Two equal half shells cover the forearm of a robot below its wrist. Datum: on the forearm's axis, 6 mm below the rim under the shells, Z up to the hand, X along the wrist's axis. The halves meet at y = 0.

1. Below: a rim at z = 6, 71.2 mm across.
2. Inside: a neck 65 mm across up to z = 43, narrowing to 55 at z = 54.5.
3. M3 threads lie under the neck at x = ±6, z = 11, facing ±Y.
4. The wrist's drum, 54.6 mm across and 43 long, lies along X at z = 82, with its middle at x = 0. Its front and back are to be covered too.
5. A yoke turns 73° each way round that axis. Its arms lie outside x = ±23.5 and reach 27 mm below the axis; its crossbar passes 34 mm from the axis.
6. All inside an 80 mm sleeve. No load but handling. 600 a year.

The shell is a body of revolution for most of its height, so it is turned from 6061-T6 and its outline is then milled.

Its inside is 65.1 mm across and sits on the neck with 0.05 mm to spare. The outside starts flush with the 71.2 mm rim and draws in toward the wrist. The wall goes from about 3 mm at the foot to 1.7 at the top.

The yoke's arms swing down at both sides, so there the shell ends between z = 43 and 47, well under them. In the middle a tongue rises to z = 87, between the arms, and covers the middle of the drum. It is 20.6 mm wide at the top. Level with the wrist's axis its outside stays within 34 mm of it, so the crossbar passes over.

The drum's front and back are covered only in part. Level with the axis the tongue is 22 mm wide and the drum 43 mm long, so about 10 mm stays bare on each side, as does all above z = 87. A turned tongue can't be much wider, as its inside would meet the drum 13 mm from the middle. To cover them, the tongue must be milled from z = 55 up, out to x = ±21.5 and up to z = 102, where the drum turns to its top. Its inside must be flat, 28 mm from the plane where the halves meet, and above the wrist's axis curve round that axis at 28 mm. The turned outside would cut through that flat 16 mm from the middle, so beside the turned middle and above it the outside must be milled too, at 30 mm. The tongue then clears the yoke's arms and crossbar by 2 mm, and its corners lie 37 mm from the forearm's axis, inside the sleeve. That must be changed before the shell is made.

Two M3 screws near the foot hold each half. Their heads are sunk in 6 mm counterbores. Each half stops 0.1 mm short of the middle, so the halves never press on each other.

The part in CadQuery (millimetres):

```python
"""Forearm shell."""

import math
import cadquery as cq

NECK_R = 32.5
PLATE_T = 6
SHELL_OUT = [(35.6, PLATE_T), (35.2, 42, 300), (33.6, 77, 30), (31, 87.3)]
SHELL_IN = [(29.3, 87.3), (31.2, 76.5, 30), (NECK_R + 0.05, 44, 200), (NECK_R + 0.05, PLATE_T)]
SADDLE = [(-40, 0), (40, 0), (40, 46.5), (27, 43.5, 16), (17, 47, 9), (10.3, 87.2, 5), (-10.3, 87.2, 5), (-17, 47, 9), (-27, 43.5, 16), (-40, 46.5)]
NECK_SCREW_AT = 11
SHELL_SCREWS, SHELL_SEAT = [(x, NECK_SCREW_AT) for x in (-6, 6)], 33.5


def outline(plane, *corners):
    """A closed wire through corners (u, v), or (u, v, radius) where the corner is rounded. The first is sharp."""
    spots = [cq.Vector(c[0], c[1]) for c in corners]
    wire = plane.moveTo(spots[0].x, spots[0].y)
    for k, corner in enumerate(corners[1:], 1):
        at = spots[k]
        if len(corner) == 2:
            wire = wire.lineTo(at.x, at.y)
            continue
        r = corner[2]
        a, b = (spots[k - 1] - at).normalized(), (spots[(k + 1) % len(spots)] - at).normalized()
        half = a.getAngle(b) / 2
        start, end = at + a * (r / math.tan(half)), at + b * (r / math.tan(half))
        middle = at + (a + b).normalized() * (r / math.sin(half) - r)
        wire = wire.lineTo(start.x, start.y).threePointArc((middle.x, middle.y), (end.x, end.y))
    return wire.close()


saddle = outline(cq.Workplane("XZ", origin=(0, -0.1, 0)), *SADDLE).extrude(39.9)

shell = (
    outline(cq.Workplane("XZ"), *SHELL_OUT, *SHELL_IN)
    .revolve(360, (0, 0, 0), (0, 1, 0))
    .intersect(saddle)
    .copyWorkplane(cq.Workplane("XZ", origin=(0, -40, 0)))
    .pushPoints(SHELL_SCREWS)
    .cboreHole(3.4, 6, 40 - SHELL_SEAT, 40)
)

result = shell
```
